- First reduction after a servo's motor; runs at 2,400 rpm on a fixed, greased 1.5 mm steel pin and passes on 11 mN m at stall.
- Datum: its underside on the pin's axis, z up.
- Motor pinion, 8.1 away: 9 brass teeth, module 0.3, 20°, shift +0.4, z -0.45 to 1.35. Reduction 5:1.
- Next wheel, 8.7 away on the same side: 47 teeth, module 0.3, 20°, shift -0.35, z 1.4 to 3.0. Reduction 47:11.
- Fixed parts all round leave a radius of 7.18; below, a fixed boss ends at z -0.05; above, another gear starts at z 3.3.
- Quantity: 100,000 a year.

Speed is high and force is low: 11 mN m on a pinion of 1.65 mm pitch radius is under 7 N. Fine acetal teeth can take that, and acetal against brass runs quietly with a little grease.

The ratio of 5 to a 9-tooth pinion gives 45 teeth. With a shift of -0.4 to suit the pinion, the tips reach 6.93 mm, 0.25 mm inside the surrounding parts. The wheel is only 1.1 mm thick, so that it ends 0.3 mm below the next wheel.

The 11-tooth pinion above it runs up to z 3.25 and so covers that wheel's whole face. Its positive shift thickens the teeth and leaves 0.59 mm between root and bore. Both sets of teeth and the 1.53 mm bore are moulded in one half of the tool, and three gates in the underside break off in wells 0.25 mm deep.

The part in CadQuery (millimetres):

```python
"""First gear."""

from math import acos, cos, pi, radians, sin, tan
import cadquery as cq


class Stage:
    def __init__(self, module, pinion, wheel, pinion_shift, wheel_shift, pressure_angle, addendum, pinion_thin, wheel_thin):
        self.module = module
        self.pinion, self.wheel = pinion, wheel
        self.pinion_shift, self.wheel_shift = pinion_shift, wheel_shift
        self.pressure_angle, self.addendum = pressure_angle, addendum
        self.pinion_thin, self.wheel_thin = pinion_thin, wheel_thin


stage_1 = Stage(0.3, 9, 45, 0.4, -0.4, 20, 1, 0, 0.13)  # contact ratio 1.39
stage_2 = Stage(0.3, 11, 47, 0.35, -0.35, 20, 1, 0, 0.13)  # contact ratio 1.47
flank_depth = 0.82  # share of the addendum below which the flanks run into a fully rounded root
deck_z = 22.5
hair = 0.05
gear_room = 0.25
gear_gap = 0.3
first_face = 1.1
second_face = 1.6
first_z = deck_z + gear_room
second_z = first_z + first_face + gear_gap
third_z = second_z + second_face + gear_gap
first_h = third_z - hair - first_z
pin_bore = 1.53
well_d, well_deep = 1.4, 0.25  # each gear's three gates break off in wells
first_gate_r = 3.5


def polar(r, angle):
    return (r * cos(angle), r * sin(angle))


def post(r, z0, z1, taper):
    """A round boss or core pin of radius r at z0, slimmer toward z1."""
    end_r = r - abs(z1 - z0) * tan(radians(taper))
    return (
        cq.Workplane("XZ")
        .polyline([(0, z0), (r, z0), (end_r, z1), (0, z1)])
        .close()
        .revolve(360, (0, 0, 0), (0, 1, 0))
    )


def mouth(r, z, way, size):
    """The lead-in of a hole that runs up (1) or down (-1) from z."""
    return post(r + size, z, z + way * (size + 0.05), 45)


def teeth(stage, count, shift, thin, phase, z):
    """An involute spur gear's section, each root one arc that runs smoothly into both flanks; one tooth points along phase."""
    alpha, pitch_r, gap = radians(stage.pressure_angle), stage.module * count / 2, pi / count
    base_r, tip_r = pitch_r * cos(alpha), pitch_r + stage.module * (shift + stage.addendum)
    form_r = pitch_r + stage.module * (shift - flank_depth * stage.addendum)
    start_r = max(base_r, form_r)

    def half(r):
        roll = acos(min(base_r / r, 1))
        return (pi / 2 + 2 * shift * tan(alpha) - thin) / count + tan(alpha) - alpha - tan(roll) + roll

    opening = gap - half(start_r)
    lean = opening + acos(base_r / start_r)
    root_r = form_r * (cos(opening) - sin(opening) * (1 - sin(lean)) / cos(lean))
    mid_r = start_r + 0.4 * (tip_r - start_r)

    section = cq.Workplane("XY", origin=(0, 0, z)).moveTo(*polar(form_r, radians(phase) - half(start_r)))
    for k in range(count):
        at = radians(phase) + 2 * gap * k
        if start_r > form_r:
            section = section.lineTo(*polar(start_r, at - half(start_r)))
        section = (
            section.threePointArc(polar(mid_r, at - half(mid_r)), polar(tip_r, at - half(tip_r)))
            .threePointArc(polar(tip_r, at), polar(tip_r, at + half(tip_r)))
            .threePointArc(polar(mid_r, at + half(mid_r)), polar(start_r, at + half(start_r)))
        )
        if start_r > form_r:
            section = section.lineTo(*polar(form_r, at + half(start_r)))
        section = section.threePointArc(polar(root_r, at + gap), polar(form_r, at + gap + opening))
    return section.close()


def pinion(stage, toward, z=0):
    return teeth(stage, stage.pinion, stage.pinion_shift, stage.pinion_thin, toward, z)


def wheel(stage, toward, z=0):
    return teeth(stage, stage.wheel, stage.wheel_shift, stage.wheel_thin, toward + 180 / stage.wheel, z)


def gate_wells(r, z, way):
    """Three shallow wells in a gear's face at z, sunk upward (1) or downward (-1)."""
    well = post(well_d / 2, z, z + way * well_deep, 20).val()
    return cq.Workplane("XY").polarArray(r, 0, 360, 3).eachpoint(lambda loc: well.moved(loc), True)


def make_first_gear():
    return (
        wheel(stage_1, -90)
        .extrude(first_face)
        .union(pinion(stage_2, -90, first_face).extrude(first_h - first_face))
        .cut(cq.Workplane("XY").circle(pin_bore / 2).extrude(first_h))
        .cut(mouth(pin_bore / 2, 0, 1, 0.2))
        .cut(gate_wells(first_gate_r, 0, 1))
    )


result = make_first_gear()
```
